- Closes the service opening over a joint in a robot's cast arm. Each robot has two such openings, one facing up and one facing down, so 3,000 a year.
- Datum: the middle of the cover on the arm's flat face, x along the arm.
- The opening reaches at most 54 mm along and 43 mm across from there.
- The arm is 120 wide. Its skin is 7 thick and has four M4 threads at (±30, ±47).
- 200 V motor cables run beneath, so the cover must not feed a flame.
- It carries no working load, only knocks and hands, and racks must not catch on it.
- Technicians take it off to reach the joint's screws.
- Indoors, 5 to 40 °C.

At 3,000 a year a mould pays, and ABS of class V0 meets the flame demand. The cap is a shallow shell, 125 × 108 mm and 9 high, with a 2.5 mm top. It overlaps the opening by at least 8 mm.

Racks must slide off it, so the sides lean by 25° and run into the top with a 9 mm radius. The lean also lets the part leave the mould easily.

The four screws stand in notches that open towards the long sides. A driver reaches them from above, and the mould needs no slides. Each seat is solid, 4.4 mm above the arm, so tightening presses plastic straight onto the casting and doesn't bend the shell. An M4 × 10 screw then enters the 7 mm skin by 5.6 mm. The screws are button heads (ISO 7380), which are 2.2 mm high and stay inside the rounded edge. Cap heads are 4 mm high and would stand about 1.3 mm out of it, where a rack can catch. The robot's parts list has cap heads here, so its designer is asked to enter eight M4 × 10 button heads per robot in their place. The outline is symmetrical, so the cap fits either way round.

The part in FreeCAD (millimetres):

```python
"""Joint cap."""

import math

import FreeCAD as App
import Part
from FreeCAD import Vector

CLEAR = {4: 4.5}  # ISO 273 medium
MOULD_DRAFT = 1


def pairs(*points):
    """Each point and its twin across the centre line."""
    return [(x, side * y) for x, y in points for side in (1, -1)]


CAP_L = 125
CAP_H = 9
CAP_EDGE_R = 9
CAP_CORNER = 20
CAP_SEAT = 4.4  # M4 button heads on it stay inside the rounded edge; cap heads would not
CAP_SLOPE = 25
CAP_W, CAP_SCREWS, SHELL_WALL, POCKET_D = 108, pairs((30, 47), (-30, 47)), 2.5, 8.5


def drafted(profile, z, height, angle):
    """The profile at z, narrowing by its draft as it rises or falls."""
    shrink = abs(height) * math.tan(math.radians(angle))
    return Part.makeLoft([profile(0, z), profile(shrink, z + height)], True, True)


def outline(points, radius, z):
    """A flat shape through the points, with rounded corners."""
    points = [Vector(x, y, z) for x, y in points]
    corners = []
    for i, p in enumerate(points):
        u = (points[i - 1] - p).normalize()
        v = (points[(i + 1) % len(points)] - p).normalize()
        half = u.getAngle(v) / 2
        reach = radius / math.tan(half)
        middle = (u + v).normalize() * (radius / math.sin(half) - radius)
        corners.append((p + u * reach, p + middle, p + v * reach))
    edges = []
    for i, (start, middle, end) in enumerate(corners):
        edges.append(Part.Arc(start, middle, end).toShape())
        edges.append(Part.LineSegment(end, corners[(i + 1) % len(corners)][0]).toShape())
    return Part.Wire(edges)


def mirrored(points):
    """Half an outline, closed by its twin across the centre line."""
    return [(x, -y) for x, y in points] + points[::-1]


def tongue(at, width, length, z):
    """A round end at the point, running out away from the centre line."""
    x, y = at
    r = width / 2
    side = math.copysign(1, y)
    far = y + side * length
    a, b = Vector(x - r, y, z), Vector(x + r, y, z)
    c, d = Vector(x + r, far, z), Vector(x - r, far, z)
    return Part.Wire([
        Part.Arc(a, Vector(x, y - side * r, z), b).toShape(),
        Part.LineSegment(b, c).toShape(),
        Part.Arc(c, Vector(x, far + side * r, z), d).toShape(),
        Part.LineSegment(d, a).toShape(),
    ])


def cap_body(inset):
    """The cap over a joint, or with an inset the room in it."""
    height = CAP_H - inset

    def profile(shrink, z):
        x, y = CAP_L / 2 - 1.1 * inset - shrink, CAP_W / 2 - 1.1 * inset - shrink
        cut = CAP_CORNER - inset * 0.6 - (2 - math.sqrt(2)) * shrink
        points = mirrored([(-x, y - cut), (cut - x, y), (x - cut, y), (x, y - cut)])
        return outline(points, 16 - inset - shrink, z)

    body = drafted(profile, 0, height, CAP_SLOPE)
    top = [e for e in body.Edges if e.CenterOfMass.z > height - 0.01]
    return body.makeFillet(CAP_EDGE_R - inset, top)


def cap_outside():
    cap = cap_body(0)
    for x, y in CAP_SCREWS:
        pocket = drafted(lambda shrink, z: tongue((x, y), POCKET_D + 0.4 - 2 * shrink, 8, z),
                         CAP_H + 1, CAP_SEAT - CAP_H - 1, 2)
        cap = cap.cut(pocket)
    for x, y in CAP_SCREWS:
        cap = cap.cut(Part.makeCone(CLEAR[4] / 2, (CLEAR[4] + 0.2) / 2, CAP_SEAT, Vector(x, y, 0)))
    return cap


def cap_room():
    room = cap_body(SHELL_WALL)
    for x, y in CAP_SCREWS:
        post = drafted(lambda shrink, z: tongue((x, y), POCKET_D + 4.4 - 2 * shrink, 8, z),
                       CAP_H, -CAP_H - 1, MOULD_DRAFT)
        room = room.cut(post)
    return room


result = cap_outside().cut(cap_room()).removeSplitter()
Part.show(result)
```
